Each propeller of our toy quadcopter turns on a small pin, and 400,000 of these pins are needed a year.

It runs in two flanged bronze bushes, each 2.4 mm long, with 1.5 mm bores. Call the lower bush's underside z 0; the upper bush's top face is then at z 8.8. A plastic gear rests on that face. It has a blind bore, 1.4 mm across, from z 8.8 up to a floor at z 15.7. The pin is pushed up through both bushes and pressed into the gear until it meets this floor, and that is all that holds gear and propeller down. Leave a little end play.

The gear drives the propeller directly, so the pin passes no torque. It carries 0.3 N of lift into the lower bush at up to 11,600 rpm. The bad case is a knock: 10 N sideways on the propeller at z 24.8. The pin must not stay bent, or the toy will shake and come back.

The knock decides the material. It acts 17.2 mm above the middle of the upper bush, so the pin sees 172 N·mm there. At 1.46 mm diameter the section modulus is 0.306 mm³ and the stress 562 MPa. Hardened 420 stainless stays straight at that; soft steel wire wouldn't. A 1 mm pin would see about 1,750 MPa and bend.

1.46 mm also leaves 0.04 mm of running play in the 1.5 mm bores. The upper end is knurled for the gear's 1.4 mm bore, with its crests ground so that they still pass the bushes.

The lift needs a shoulder under the lower bush. Heading forms it from the wire in one blow, 2.6 mm across and 0.6 mm thick, with no ring or clip to fit.

The shank is 16 mm long. With its tip on the gear's floor at z 15.7, the head's face is at z -0.3, which gives 0.3 mm of end play however hard the press pushes. A 0.2 mm chamfer leads the tip in.

The model, in build123d:

```python
"""Rotor shaft. Here z 0 is the head's upper face, which lies at z -0.3 in the brief."""

from build123d import *

SHAFT_D, SHAFT_L, SHAFT_HEAD_D, SHAFT_HEAD = 1.46, 16, 2.6, 0.6
BASE = (Align.CENTER, Align.CENTER, Align.MIN)
HANG = (Align.CENTER, Align.CENTER, Align.MAX)

with BuildPart() as shaft:  # knurled where the gear grips it, with crests ground to pass the bushes
    Cylinder(SHAFT_D / 2, SHAFT_L, align=BASE)
    chamfer(shaft.edges().sort_by(Axis.Z)[-1], 0.2)
    Cylinder(SHAFT_HEAD_D / 2, SHAFT_HEAD, align=HANG)
    fillet(shaft.edges().sort_by(Axis.Z)[0], 0.2)

result = shaft.part
```
